- Closes the cable side of a welding robot's wrist.
- Datum: the wrist's tilt axis, in the plane of the housing's flat rim; x runs forward.
- The rim's outline wraps circles on the centreline: R110 at x = 0, R113 at −170, R108 at −330 and R64 at −435. Ten M6 threads are spaced evenly, 10 mm inside it.
- Behind it, motor cables loop up to 28 mm above the rim near the axis as the wrist tilts. They mustn't rub.
- Outside, a clip for a 40 mm hose bundle needs an M6 thread at x = −300, y = 2. The bundle tugs at it as the wrist moves.
- Weld spatter and splashes; no oil. 400 a year.

The cover must be deep enough for moving cables and stiff enough to anchor a hose bundle, in a place where spatter would burn plastic. Sand-cast A356 gives the domed shape and a solid boss in one piece, and 400 a year doesn't pay for a die.

A 10 mm flange follows the rim, with ten spot faces for the screw heads. Inside it a dome with 6 mm walls rises to 38 mm above the joint, which leaves 32 mm of room under its roof. Over the tilt axis a round crown adds 4 mm more, where the cables loop highest. The sides slope by 15°, so the dome draws easily from the sand and hoses slide off. The flange's inner wall opens toward the joint by 1.5°, so that it draws too: if it closed by 1° instead, a back draft of 0.2 mm over its 13 mm as cast would drag sand along.

Under the clip's thread the roof is thickened by a cast boss. Only the joint face, spot faces and holes are machined.

The model, in CadQuery:

```python
"""Cable cover. The origin lies on the tilt axis, 84 mm below the plane of the housing's rim; z points out of the wrist."""

import math
import cadquery as cq

STOCK = 3
DRAFT = 1.5
GEAR_JOINT = 84
GEAR_CROWN = 122
COVER_FLANGE, COVER_WALL, COVER_INSET = 10, 6, 17
COVER_BRIM, COVER_DOME = GEAR_JOINT + COVER_FLANGE, GEAR_CROWN - GEAR_JOINT - COVER_FLANGE
COVER_HEADS = COVER_BRIM - 1
SLOPE = 15
CABLE_DROP = [(0, 0, 110), (-170, 0, 113), (-330, 0, 108), (-435, 0, 64), (-330, 0, 108), (-170, 0, 113)]
# evenly spaced along the rim, 10 mm inside the outline
CABLE_COVER_SPOTS = [
    (100, 0), (19.7, 98), (-117.4, 102.1), (-254.7, 100.4), (-388.8, 80.8),
    (-489, 0), (-388.8, -80.8), (-254.7, -100.4), (-117.4, -102.1), (19.7, -98),
]
CLIP_HOLE = (-300, 2)


def spread(height, draft):
    return height * math.tan(math.radians(draft))


def polar(r, angle, centre=(0, 0)):
    return (centre[0] + r * math.cos(math.radians(angle)), centre[1] + r * math.sin(math.radians(angle)))


def hull(points, z, inset=0):
    """An outline like a belt laid anticlockwise round circles (x, y, r)."""
    circles = [(x, y, r - inset) for x, y, r in points]
    normals = [math.degrees(math.atan2(b[1] - a[1], b[0] - a[0]) - math.acos((a[2] - b[2]) / math.dist(a[:2], b[:2])))
               for a, b in zip(circles, circles[1:] + circles[:1])]
    belt = cq.Workplane("XY", origin=(0, 0, z))
    for k, (x, y, r) in enumerate(circles):
        sweep = (normals[k] - normals[k - 1]) % 360
        start, middle, end = (polar(r, normals[k - 1] + sweep * f, (x, y)) for f in (0, 0.5, 1))
        belt = (belt.lineTo(*start) if k else belt.moveTo(*start)).threePointArc(middle, end)
    return belt.close().val()


def slab(z, high, inset=0, draft=DRAFT, edge=0):
    """The cover's outline drawn up from a height with draft, its upper edge rounded."""
    wires = [hull(CABLE_DROP, z, inset), hull(CABLE_DROP, z + high, inset + spread(high, draft))]
    solid = cq.Workplane(obj=cq.Solid.makeLoft(wires, True))
    return solid.faces(">Z").edges().fillet(edge) if edge else solid


# outside: flange, dome and the round pad on its crown
crown = (
    cq.Workplane("XZ")
    .polyline([(0, GEAR_CROWN - 5), (67, GEAR_CROWN - 5), (61, GEAR_CROWN + 4), (0, GEAR_CROWN + 4)])
    .close()
    .revolve(360, (0, 0), (0, 1))
    .edges(">Z")
    .fillet(3)
)
skin = (
    slab(GEAR_JOINT, COVER_FLANGE, inset=spread(STOCK, DRAFT), edge=2)
    .union(slab(COVER_BRIM, COVER_DOME, inset=COVER_INSET, draft=SLOPE, edge=12))
    .union(crown)
)

# inside, with a pad left for the clip's screw
inside = COVER_INSET + COVER_WALL / math.cos(math.radians(SLOPE))
clip_pad = cq.Solid.makeCone(9, 9 + spread(20, 5), 20, cq.Vector(*CLIP_HOLE, GEAR_CROWN - 20))
crown_room = cq.Solid.makeCone(56 + spread(5, 40), 56, 5, cq.Vector(0, 0, GEAR_CROWN + 4 - COVER_WALL - 5))
room = (
    slab(COVER_BRIM, COVER_DOME - COVER_WALL, inset=inside, draft=SLOPE, edge=6)
    .union(slab(COVER_BRIM - 30, 30, inset=inside - spread(30, DRAFT)))  # opens toward the joint, where the pattern draws
    .cut(cq.Workplane(obj=clip_pad))
    .union(cq.Workplane(obj=crown_room))
)

# M6 screws through the flange, with spot faces for their heads
screws = cq.Workplane("XY", origin=(0, 0, GEAR_JOINT)).pushPoints(CABLE_COVER_SPOTS).circle(6.6 / 2).extrude(COVER_FLANGE)
heads = cq.Workplane("XY", origin=(0, 0, COVER_HEADS)).pushPoints(CABLE_COVER_SPOTS).circle(13 / 2).extrude(6)

# M6 tapped hole for the cable clip
clip_hole = (
    cq.Workplane("XZ", origin=(*CLIP_HOLE, GEAR_CROWN))
    .polyline([(0, -14 - 2.5 / math.tan(math.radians(70))), (2.5, -14), (2.5, -11), (3, -11), (3, 1), (0, 1)])
    .close()
    .revolve(360, (0, 0), (0, 1))
)

result = skin.cut(room).cut(screws).cut(heads).cut(clip_hole)
```
